Design the aft piece of the cockpit floor in an open workboat. It lies on the hull's flat polyethylene floor, takes boots, wet gear and sun, and carries a console with two 30 kg batteries.

x runs to starboard from the centreline, y forward from the transom's top edge. The flat floor spans x = ±660 and starts at y = 1180; the next panel starts at y = 1817.

Passing through into the hull:
- six M8 console screws at x = 173 and 631, y = 1495, 1600 and 1705
- four 6.3 mm battery rack screws at x = 240 and 564, y = 1507 and 1677

Held by this panel alone: four 4.8 mm tapping screws of the battery straps, at x = 347 and 457, y = 1410 and 1774, reaching 14 mm deep.

A bilge pump, 128 mm wide and 70 mm long, stands on the hull itself at x = -120, y = 1275, and must lift out with the panel in place.

The hull supports this panel all over, so bending does not set its thickness. The strap screws do: they bite 14 mm deep and must not reach the hull, hence 15 mm sheet. I use polyethylene with a fine non-slip grain. It does not rot, and it expands with heat as the hull does.

The panel measures 1,296 x 606 mm. That leaves 12 mm to the rounded foot of each side wall and 4 mm to the next panel.

A notch 150 mm wide, open to the aft edge and reaching y = 1330, frees the pump with 11 mm on each side and 20 mm in front. Its inner corners have a 15 mm radius, which a router cuts in one pass.

The M8 screws get 9 mm holes and the rack's screws 7 mm ones. The strap screws get 3.6 mm pilots. Four more 7 mm holes, 38 mm from the front and aft edges, take the panel's own screws. One router program cuts outline and holes.

The part in FreeCAD (millimetres):

```python
"""Aft floor panel."""

import math

import FreeCAD as App
import Part
from FreeCAD import Vector

BILGE_DUCT = -90
BILGE_PUMP = (BILGE_DUCT - 30, 1275)
BILGE_NOTCH = (150, 1330)
PANEL_T, PANEL_X, PANEL_Y = 15, 648, (1205, 1815, 2470, 2765)  # of sheet with a fine non-slip grain
PANEL_SCREWS = [(x, y) for a, b in zip(PANEL_Y, PANEL_Y[1:]) for y in (a + 40, b - 40) for x in (-560, 120)] + [(525, PANEL_Y[2] + 40), (525, PANEL_Y[3] - 40)]
CONSOLE_X = 402
CONSOLE_W = 420
CONSOLE_Y = (1400, 1800)
ANGLE_SCREW = 19
ANGLE_SCREWS = (-105, 0, 105)
SEAT_Y = (1830, 2450)
TANK_STRAPS, TANK_WAIST, TANK_FOOT = (-150, 150), 156, 30  # from the seat's middle: the straps' places, and half the tank's width under them; their feet
SEAT_SCREWS = [(s * (TANK_WAIST + TANK_FOOT - 12), sum(SEAT_Y) / 2 + y) for y in TANK_STRAPS for s in (-1, 1)]  # they hold straps, seat and floor panel to the hull
TAP_PILOT = 3.6
BATTERY = (306, 170, 215)
RACK_MID = 1592
RACK_FEET = [(x, RACK_MID + y) for x in (-162, 162) for y in (-85, 85)]  # their screws pass into the hull, and their heads stop the batteries
STRAP_X = (-55, 55)
STRAP_SCREWS = [(x, RACK_MID + s * (BATTERY[1] + 12)) for x in STRAP_X for s in (-1, 1)]


def outline(corners):
    """A face through corners (u, v, radius)."""
    points = [Vector(u, v, 0) for u, v, r in corners]
    arcs = []
    for i, (u, v, r) in enumerate(corners):
        p = points[i]
        back = (points[i - 1] - p).normalize()
        ahead = (points[(i + 1) % len(points)] - p).normalize()
        half = back.getAngle(ahead) / 2
        inward = (back + ahead).normalize()
        reach = r / math.tan(half)
        arcs.append((p + back * reach, p + inward * (r / math.sin(half) - r), p + ahead * reach))
    edges = []
    for i, (start, middle, end) in enumerate(arcs):
        edges.append(Part.Arc(start, middle, end).toShape())
        edges.append(Part.LineSegment(end, arcs[(i + 1) % len(arcs)][0]).toShape())
    return Part.Face(Part.Wire(edges))


def both_sides(corners):
    """The starboard corners of an outline, followed by the port ones."""
    return [*corners, *((-c[0], *c[1:]) for c in reversed(corners) if c[0])]


def foot_screws():
    return [(CONSOLE_X + s * (CONSOLE_W / 2 + ANGLE_SCREW), sum(CONSOLE_Y) / 2 + y) for s in (-1, 1) for y in ANGLE_SCREWS]


def floor_outline(k):
    start, end, (wide, front) = PANEL_Y[k] + 2, PANEL_Y[k + 1] - 2, BILGE_NOTCH
    side = [(PANEL_X, start, 15), (PANEL_X, end, 15)]
    port, starboard = (BILGE_PUMP[0] + s * wide / 2 for s in (-1, 1))
    return outline(both_sides(side) + ([] if k else [(port, start, 10), (port, front, 15), (starboard, front, 15), (starboard, start, 10)]))


def floor_holes(k):
    """(x, y, diameter): the screws that pass into the hull, and pilots for what stands on it."""
    through = [*((*at, 7) for at in PANEL_SCREWS), *((CONSOLE_X + x, y, 7) for x, y in RACK_FEET), *((*at, 9) for at in foot_screws()), *((CONSOLE_X + x, y, 9) for x, y in SEAT_SCREWS)]
    return [hole for hole in [*through, *((CONSOLE_X + x, y, TAP_PILOT) for x, y in STRAP_SCREWS)] if PANEL_Y[k] < hole[1] < PANEL_Y[k + 1]]


def plate(face, t, holes):
    """A flat piece with holes (x, y, diameter)."""
    flat = face.extrude(Vector(0, 0, t))
    return flat.cut([Part.makeCylinder(d / 2, t + 2, Vector(x, y, -1)) for x, y, d in holes])


k = 0

result = plate(floor_outline(k), PANEL_T, floor_holes(k))
Part.show(result)
```
